Fifteen suction cups on a carton gripper need one common vacuum chamber, which is also the gripper's body.

Datum is the middle of the top face. Cups hang below in a grid of 3 across by 5 along, 66 mm pitch, each on an M10 × 1 nipple with 10 mm of thread. A plate on top is held by four M6 screws at ±79 mm across and ±34 mm along, reaching 8.5 mm in. A vacuum switch with the same thread as the nipples stands on top, on the centre line, 100 mm from the middle.

Both ends are closed by 188 × 70 mm covers with rubber gaskets, each on four M5 screws at ±85 mm across and 9 and 61 mm below the top. A Ø22 ejector runs from cover to cover, 50 mm off centre and 40 mm down. The gaskets' faces are 290 mm apart.

Design for full vacuum inside and cartons of 13 kg. It rides at the end of the arm, so keep it light. 300 a year.

The chamber runs straight from cover to cover, so one constant section can carry everything. That makes it an extrusion in 6063-T6, 188 × 70 mm, cut and faced to 290 mm, then drilled, tapped and anodised. No gasketed joint runs along it that could leak.

Metal is thick mostly where threads go. The floor is 6 mm, with 10 mm lands over the three rows of cups to fill the nipples' threads. The top is 4 mm, with a 10 mm rib on the centre line for the switch. Solid upper corners hold the M6 and upper M5 threads, and thick lower corners hold the other M5.

Full vacuum puts 0.1 MPa on the top. Taken as a 4 mm strip fixed across 146 mm, it sees 0.1 × 146² / 12 / 2.67 = 67 MPa at its edges.

A groove 14 mm wide and 9 mm deep runs along each side, with 4 mm of wall behind it. Just above and below it the side is 13 mm thick with no thread to hold, over 9 and 15 mm of its height. That costs 2 × 9 × 24 × 290 mm³, or 0.34 kg, over a 4 mm wall, which is not light enough: the groove must be widened to 38 mm, from 16 to 54 mm below the top. That still leaves 4.5 mm between it and the M5 threads. The end edges are broken by 0.3 mm.

The part in FreeCAD (millimetres):

```python
"""Manifold."""

import math
import FreeCAD as App
import Part
from FreeCAD import Vector

PITCH = {3: 0.5, 4: 0.7, 5: 0.8, 6: 1, 8: 1.25, 10: 1.5, 12: 1.75, 16: 2}
EDGE_BREAK = 0.3
BRIDGE_SCREWS = (158, 68)
MANIFOLD_W, MANIFOLD_H, MANIFOLD_L, MANIFOLD_WALL, MANIFOLD_TOP, MANIFOLD_EDGE = 188, 70, 290, 6, 4, 4
GROOVE_W, GROOVE_DEPTH, GROOVE_Z = 14, 9, -32  # along each side of the profile
COVER_SCREWS = (170, 52)
CUP_PITCH = 66
CUP_ROWS = (3, 5)
RIB_W, RIB_T = 16, 10  # where the nipples and the switch are screwed in
SWITCH_AT = (0, -100)


def grid(dx, dy, nx=2, ny=2):
    return [(dx * (i - (nx - 1) / 2), dy * (k - (ny - 1) / 2)) for i in range(nx) for k in range(ny)]


def profile(points):
    """The bar with this whole section (x, z), along the full length. A third number is the radius of the corner."""
    y = -MANIFOLD_L / 2
    corners = [Vector(p[0], y, p[1]) for p in points]
    path = []  # start, middle and end of each corner
    for k, p in enumerate(points):
        here = corners[k]
        if len(p) < 3:
            path.append((here, None, here))
            continue
        a = (corners[k - 1] - here).normalize()
        b = (corners[(k + 1) % len(corners)] - here).normalize()
        radius, half = p[2], a.getAngle(b) / 2
        back = radius / math.tan(half)
        middle = here + (a + b).normalize() * (radius / math.sin(half) - radius)
        path.append((here + a * back, middle, here + b * back))
    edges = []
    for k, (start, middle, end) in enumerate(path):
        if middle is not None:
            edges.append(Part.Arc(start, middle, end).toShape())
        following = path[(k + 1) % len(path)][0]
        if (following - end).Length > 1e-6:
            edges.append(Part.LineSegment(end, following).toShape())
    return Part.Face(Part.Wire(edges)).extrude(Vector(0, MANIFOLD_L, 0))


def taps(spots, into, thread, depth, fine=0):
    """The metal that these tapped holes take away."""
    pitch = fine or PITCH[thread]
    core = round((thread - pitch) * 20) / 20
    core_depth = depth + 2 * pitch
    out = []
    for at in spots:
        hole = Part.makeCylinder(thread / 2, depth, at, into)
        drill = Part.makeCylinder(core / 2, core_depth - depth, at + into * depth, into)
        tip = Part.makeCone(core / 2, 0, 0.3 * core, at + into * core_depth, into)
        out.append(hole.fuse(drill).fuse(tip))
    return out


def through_taps(spots, into, thread, thickness, fine=0):
    return taps(spots, into, thread, thickness + 2.2 * (fine or PITCH[thread]), fine)


def both_sides(right):
    return right + [(-p[0], *p[1:]) for p in right[::-1]]


def manifold_outline():
    x, low, high = MANIFOLD_W / 2, GROOVE_Z - GROOVE_W / 2, GROOVE_Z + GROOVE_W / 2
    return both_sides([(x, -MANIFOLD_H, MANIFOLD_EDGE), (x, low), (x - GROOVE_DEPTH, low, 1),
                       (x - GROOVE_DEPTH, high, 1), (x, high), (x, 0, MANIFOLD_EDGE)])


def manifold_chamber():
    x, floor, rib, half = MANIFOLD_W / 2 - GROOVE_DEPTH - MANIFOLD_TOP, MANIFOLD_WALL - MANIFOLD_H, RIB_T - MANIFOLD_H, RIB_W / 2
    return both_sides([(half, rib, 1), (half, floor, 2), (CUP_PITCH - half, floor, 2), (CUP_PITCH - half, rib, 1),
                       (x - 3, rib, 2), (x - 3, floor + 10, 1), (x, floor + 10, 1),
                       (x, -16, 2), (x - 8, -16, 3), (x - 8, -MANIFOLD_TOP, 2), (half, -MANIFOLD_TOP, 2), (half, -RIB_T, 1)])


def cup_spots():
    return grid(CUP_PITCH, CUP_PITCH, *CUP_ROWS)


def manifold_holes():
    up, down = Vector(0, 0, 1), Vector(0, 0, -1)
    holes = through_taps([Vector(x, y, -MANIFOLD_H) for x, y in cup_spots()], up, 10, RIB_T, 1)
    holes += taps([Vector(x, y, 0) for x, y in grid(*BRIDGE_SCREWS)], down, 6, 10.5)
    holes += through_taps([Vector(*SWITCH_AT, 0)], down, 10, RIB_T, 1)
    for way in (1, -1):
        spots = [Vector(x, way * MANIFOLD_L / 2, z - MANIFOLD_H / 2) for x, z in grid(*COVER_SCREWS)]
        holes += taps(spots, Vector(0, -way, 0), 5, 11)
    return holes


manifold = profile(manifold_outline())
end_edges = [e for e in manifold.Edges if abs(abs(e.CenterOfMass.y) - MANIFOLD_L / 2) < 1e-3]
manifold = manifold.makeChamfer(EDGE_BREAK, end_edges)
manifold = manifold.cut(profile(manifold_chamber()))
manifold = manifold.cut(manifold_holes())

result = manifold
Part.show(result)
```
